Users switch a monitor on and off with this piece, pressing it with a finger at no more than 10 N. Depths are from the face of the control strip it sits in. Its well measures 20.6 by 11.6 mm at the bottom, 16 deep, and ends in a 2 mm floor. The floor has a 3.4 mm hole in the middle and two windows, 2.8 wide and 6 high, centred 8.9 to each side. The stem of a latching switch waits at a depth of 24, trips after 3.2 mm and bottoms at 4.8. A return spring, 7.5 mm outside and 6.5 inside, 25 long when free, must fit between button and floor at a length of 19. The button must stay in the well by itself and be easy to find by touch. The yearly number is 150,000.

A stroke of 4 mm lies midway between tripping and bottoming, so the button has to stop itself there. Its stem is a cross of 1.5 mm ribs, 6 mm across inside the spring. A shoulder at 12 mm depth meets the well's floor after 4 mm. Beyond it a 3.2 mm tip passes through the hole and reaches the switch.

The cap is 20 by 11 mm and stands 5 mm proud, so 1 mm still shows when pressed. Its skirt is 11 mm long to keep it from tilting, with 1.3 mm walls and a 2 mm face.

Two hooks, 5 mm wide, snap through the windows and catch behind the floor with 0.7 mm of overlap. Over 12 mm of length that bends them to 1.5 × 1.3 × 0.7 / 12² = 1 % strain, which ABS stands. So it is one ABS moulding without a screw. The catches stand outside the cap's outline, so the mould forms them without slides.

CAD program (OpenSCAD, mm):

```openscad
// Power button. z points rearward from the face that the finger pushes.

$fn = 96;

WALL = 3;
DRAFT = 1;
STRIP_Y = 30;
BUTTON = [20, 11];
BUTTON_OUT = 5;
STROKE = 4;
WELL_Y = 46;
WELL_FLOOR = 2;
STEM_Y = 54;

face_y = STRIP_Y - BUTTON_OUT;
skirt = BUTTON_OUT + 2 * WALL;
catch = WELL_Y + WELL_FLOOR - face_y;

face_wall = 2;
corner_r = 1.5;
edge_r = 0.8;
pocket_r = 0.6;
rib = 1.5;
stem_draft = 0.5;
eps = 0.01;

module at_corners(size) {
    for (sx = [-1, 1], sy = [-1, 1])
        translate([sx * size.x / 2, sy * size.y / 2, 0])
            children();
}

module button() {
    // centre of the arc that rounds the edge of the face
    arc_x = corner_r - skirt * tan(DRAFT) - edge_r * (1 / cos(DRAFT) - tan(DRAFT));
    steps = 24;

    hull()
        at_corners(BUTTON - 2 * [corner_r, corner_r])
            rotate_extrude()
                polygon(concat(
                    [[0, skirt], [0, 0]],
                    [for (i = [0:steps])
                        let (a = -90 + i * (90 - DRAFT) / steps)
                        [arc_x + edge_r * cos(a), edge_r + edge_r * sin(a)]],
                    [[corner_r, skirt]]
                ));
}

module pocket() {
    depth = skirt - face_wall;

    hull()
        at_corners(BUTTON - [2.6, 2.6] - 2 * [pocket_r, pocket_r])
            translate([0, 0, face_wall])
                cylinder(
                    h = depth + eps,
                    r1 = pocket_r - depth * tan(DRAFT),
                    r2 = pocket_r + eps * tan(DRAFT)
                );
}

// a stem of crossed ribs, whose shoulder ends the stroke
module stem() {
    length = STEM_Y - face_y - face_wall;

    difference() {
        for (s = [[6, WELL_Y - STROKE], [3.2, STEM_Y]]) {
            span = s[0];
            h = s[1] - face_y - face_wall;
            translate([0, 0, face_wall - eps])
                linear_extrude(height = h + eps, scale = 1 - 2 * h * tan(stem_draft) / span)
                    square(span, center = true);
        }

        // drafted spaces between the ribs
        for (a = [0:90:270])
            rotate(a)
                hull()
                    for (px = [rib / 2, 6], py = [rib / 2, 6])
                        translate([px, py, face_wall - 2 * eps])
                            cylinder(
                                h = length + 3 * eps,
                                r1 = 0,
                                r2 = (length + eps) * tan(stem_draft)
                            );
    }
}

x = BUTTON.x / 2;

module hook() {
    rotate([90, 0, 0])
        linear_extrude(height = 5, center = true)
            polygon([
                [x - 1.3, skirt],
                [x - 1.3 + eps, skirt - eps], // root sunk into the rim
                [x - eps, skirt - eps],
                [x, skirt],
                [x + 0.12, catch],
                [x + 1, catch],
                [x + 1, catch + 0.6],
                [x - 0.2, catch + 3.5],
                [x - 1, catch + 3.5]
            ]);
}

union() {
    difference() {
        button();
        pocket();
    }

    stem();

    // hooks
    hook();
    mirror([1, 0, 0])
        hook();
}
```
